A battery bay inside a crawler's steel hull must breathe while charging, yet the machine is sprayed and stands in wet mains. Air passes through a slot in a narrow outside ledge. This part raises the opening above the water that runs along the ledge.

- The ledge is flat, 20 mm wide, and bounded on the inside by an upright steel rim 40 mm high.
- The slot is 140 × 9 mm, with its long axis 8.5 mm from the rim.
- Free section for air: at least 12 cm² all the way up.
- The top edge must lie at least 25 mm above the ledge.
- A separate rain hood hangs over it. Its roof's underside is 37 mm above the ledge, and air needs 9 mm under it.
- The hood is held by two M5 self-clinching standoffs (7.1 mm holes), 100 mm apart and 18 mm above the ledge, pointing outward.
- All joints to rim and ledge must be watertight.
- Ten a year.

The rim can serve as the fourth wall, so a three-sided channel is enough: one strip of 2 mm S235 with two folds, welded to rim and ledge. A closed box would need another seam and take 2 mm more of a ledge that is only 20 mm wide.

Outside, the channel is 150 mm long and stands 16 mm off the rim, which leaves 4 mm of ledge for the weld. Inside it is 146 × 14 mm. That surrounds the slot on every side and gives 20 cm² for air, so the slot stays the narrowest place.

The height is 28 mm: above the 25 mm asked for, and 9 mm under the hood's roof.

Two 7.1 mm holes in the long face take the standoffs. Clinched in, they sit flush on the inside and don't narrow the passage, and the 2 mm sheet gives them enough to grip. The stack is painted after welding.

The model, in build123d:

```python
"""Vent stack."""

from build123d import *

def grid(xs, ys):
    return [(x, y) for x in xs for y in ys]


def both(size, centre=0):
    return centre + size, centre - size


SHEET_T = 2
SHEET_BEND = 2
FOLD = SHEET_T + SHEET_BEND
STACK_L = 150
STACK_D = 16
STACK_H = 28
STANDOFF_D = 7.1
STANDOFF_XS = both(50)
STANDOFF_H = 18


def air_channel(height):
    """A folded channel that rises along Y; its legs point along Z, to the wall that closes it."""
    with BuildPart() as channel:
        with BuildSketch(Plane.XZ) as section:
            Rectangle(STACK_L, STACK_D, align=(Align.CENTER, Align.MIN))
            fillet(section.vertices().group_by(Axis.Y)[0], FOLD)
            with Locations((0, SHEET_T)):
                RectangleRounded(STACK_L - 2 * SHEET_T, 2 * STACK_D, SHEET_BEND, align=(Align.CENTER, Align.MIN), mode=Mode.SUBTRACT)
        extrude(amount=-height)
    return channel.part


STANDOFFS = grid(STANDOFF_XS, (STANDOFF_H,))

with BuildPart() as stack:
    add(air_channel(STACK_H))
    with Locations(*STANDOFFS):
        Hole(STANDOFF_D / 2)

result = stack.part
```
